The last turning piece of a robot's wrist carries the tool, while the welding lead passes through it in a plastic liner 49.7 mm across. From the tool face backward: the tool plate centres on a 75 mm rim 2 mm deep, and needs six M4 threads on a 62 mm circle and a 5 mm dowel on the same circle, 15° counter-clockwise from one of them as seen from the front. A lip seal for a 75 mm shaft runs from 4 to 11 mm. A bearing with a 70 mm bore sits from 14 to 22 mm. A driven gear is centred on the same 70 mm for 3 mm more, and has six M4 threads on a 61 mm circle. The tool tilts it with 44 N m, and the drive twists it with up to 95 N m. Spatter and dust reach the front. 800 a year.

Everything has to fit in a ring between a 50 mm bore and a 75 mm rim. I turn it from C45, 25 mm long, stepped from 75 to 70 mm so the bearing is clamped between the step and the gear.

Six M4 screws pass right through from the front into the gear. They press the gear, the bearing's inner ring and the step together at a radius of about 36 mm. At about 4 kN each, friction carries 6 × 4,000 × 0.15 × 0.036 = 130 N m, above the drive's 95. Their heads are sunk 5 mm to clear the tool plate, and each counterbore leaves only 1.4 mm of metal to the bore; M5 heads on the same circle would leave 0.75 mm. The tool's six threads lie halfway between them.

The seal's track is hardened, then ground together with the bearing seat, so both run true to each other. The same 75 mm rim centres the tool.

The model, in build123d:

```python
"""Flange. z runs forward along its axis: the tool face is at z = 100, the back at z = 75."""

import math
from functools import cache
from build123d import *

SIDES = {"+x": (1, 0, 0), "-x": (-1, 0, 0), "+y": (0, 1, 0), "-y": (0, -1, 0), "+z": (0, 0, 1), "-z": (0, 0, -1)}


def point(axis, level, u, v):
    """The point at that level along an axis; u and v are the two other coordinates, in the order x, y, z."""
    return Vector({"x": (level, u, v), "y": (u, level, v), "z": (u, v, level)}[axis[-1]])


def polar(radius, angle, centre=(0, 0)):
    return centre[0] + radius * math.cos(math.radians(angle)), centre[1] + radius * math.sin(math.radians(angle))


def bearing_of(a, b):
    """The angle at which b lies, seen from a."""
    return math.degrees(math.atan2(b[1] - a[1], b[0] - a[0]))


def circle_of(radius, count, start=0, centre=(0, 0)):
    return [polar(radius, start + 360 * k / count, centre) for k in range(count)]


def place(side, level, spot=(0, 0), angle=0):
    """A place on a face that looks to that side: its z stands out of the face, and its x lies at the angle."""
    return Plane(point(side, level, *spot), x_dir=point(side, 0, *polar(1, angle)), z_dir=SIDES[side]).location


def on(side, level, spots):
    return [place(side, level, spot) for spot in spots]


WRIST_L = 100
PITCH = {3: 0.5, 4: 0.7, 5: 0.8, 6: 1.0, 8: 1.25, 10: 1.5, 12: 1.75, 16: 2.0, 20: 1.5}
CLEARANCE = {3: 3.4, 4: 4.5, 5: 5.5, 6: 6.6, 8: 9, 10: 11, 12: 13.5, 16: 18}
COUNTERBORE = {3: 6.5, 4: 8.2, 5: 9.5, 6: 11.5, 8: 15, 10: 17.5, 12: 19.5, 16: 26}
DOWEL_D = 5
LEAD_IN = 0.5  # chamfer on seats, spigots and shaft ends
SLIP = 0.04  # a spigot is this much under its bore
GEAR_PILOT = 3  # a hub stands this far out of its bearing, into its ring gear
J4_BEARING_W = 15
J6_BEARING_X = 78
FLANGE_D = 75
J6_GEAR_SPOTS = circle_of(30.5, 6)
TOOL_SPOTS, TOOL_DOWEL = circle_of(31, 6, 30), polar(31, 105)
TOOL_DOWEL_DEPTH = 7
WRIST_BORE = 50


def outline(axis, level, runs):
    """A face from (start, middle, end) arcs, or single corners, joined by straight lines."""
    runs = [[point(axis, level, *p) for p in run] for run in runs]
    edges = []
    for run, after in zip(runs, runs[1:] + runs[:1]):
        if len(run) == 3:
            edges.append(Edge.make_three_point_arc(*run))
        edges.append(Edge.make_line(run[-1], after[0]))
    return Face(Wire(edges))


def section(axis, level, corners, inset=0):
    """A face across an axis through corners (u, v, radius), counter-clockwise, drawn in by inset."""
    runs = []
    for before, corner, after in zip(corners[-1:] + corners[:-1], corners, corners[1:] + corners[:1]):
        way_in = bearing_of(before, corner)
        turn = (bearing_of(corner, after) - way_in + 180) % 360 - 180
        half, hand = math.radians(turn / 2), math.copysign(1, turn)
        tip = polar(inset / math.cos(half), way_in + turn / 2 + 90, corner)
        if len(corner) == 2 or not corner[2]:
            runs.append([tip])
            continue
        r = max(corner[2] - hand * inset, corner[2] / 2)
        centre = polar(r / math.cos(half), way_in + turn / 2 + 90 * hand, tip)
        runs.append([polar(r, way_in - 90 * hand + turn * k, centre) for k in (0, 0.5, 1)])
    return outline(axis, level, runs)


def turned(profile, at=Location(), mode=Mode.ADD):
    """Revolves corners (radius, z) about the z of a place."""
    revolve(at * section("y", 0, profile), Axis(at), mode=mode)


def stepped(outside, inside=(), edge=LEAD_IN):
    """The profile of a turned piece from (diameter, z from, z to) steps, with a chamfer on each outer corner."""
    corners = [(d / 2, z) for d, *ends in outside for z in ends]
    corners += [(d / 2, z) for d, *ends in inside for z in ends][::-1] or [(0, outside[-1][2]), (0, outside[0][1])]
    profile = []
    for before, corner, after in zip(corners[-1:] + corners[:-1], corners, corners[1:] + corners[:1]):
        outer = (bearing_of(corner, after) - bearing_of(before, corner)) % 360 < 180
        if edge and outer and corner[0] and min(math.dist(before, corner), math.dist(corner, after)) > 2.5 * edge:
            profile += [polar(edge, bearing_of(corner, before), corner), polar(edge, bearing_of(corner, after), corner)]
        else:
            profile.append(corner)
    return profile


def bore(places, d, depth, start=0, mode=Mode.SUBTRACT):
    """A flat-bottomed round cut at each place, from start to depth below it."""
    with Locations(*[at * Pos(0, 0, -start) for at in places]):
        Cylinder(d / 2, depth - start, align=(Align.CENTER, Align.CENTER, Align.MAX), mode=mode)


def tapped(places, size, depth, grip=0):
    """Tapped holes that begin grip below the screws' heads; the tap drill runs two pitches further."""
    top, core = -grip + 0.5, (size - PITCH[size]) / 2
    end = -grip - depth
    profile = section("y", 0, [(0, top), (size / 2, top), (size / 2, end), (core, end), (core, end - 2 * PITCH[size]), (0, end - 2 * PITCH[size])])
    with Locations(*places):
        add(Solid.revolve(profile, 360, Axis.Z), mode=Mode.SUBTRACT)


def screw_holes(places, size, grip, sunk=0):
    """Clearance holes under the screws' heads, with a counterbore that reaches sunk above them."""
    bore(places, CLEARANCE[size], grip)
    if sunk:
        bore(places, COUNTERBORE[size], 0, -sunk)


@cache
def make_flange(stock=0):
    back, shoulder = J6_BEARING_X - GEAR_PILOT, J6_BEARING_X + 8
    with BuildPart() as part:
        turned(stepped([(BEARINGS["RA7008"][0] + stock, back, shoulder), (FLANGE_D - SLIP + stock, shoulder, WRIST_L)], [(WRIST_BORE, back, WRIST_L)]))
        screw_holes(on("+z", WRIST_L - 5, J6_GEAR_SPOTS), 4, 20, 5)
        tapped(on("+z", WRIST_L, TOOL_SPOTS), 4, 9)
        bore([place("+z", WRIST_L, TOOL_DOWEL)], DOWEL_D, TOOL_DOWEL_DEPTH)
    return part.part


BEARINGS = {  # bore, inner ring, outside, width
    "6800": (10, 12.9, 19, 5), "7000": (10, 16.5, 26, 8), "6816": (80, 88, 100, 10), "30202": (15, 23, 35, 11.75), "32904": (20, 29, 37, 12),
    "RB11015": (110, 126.5, 145, J4_BEARING_W), "RA6008": (60, 68, 76, 8), "RA7008": (70, 78, 86, 8),
}

result = make_flange()
```
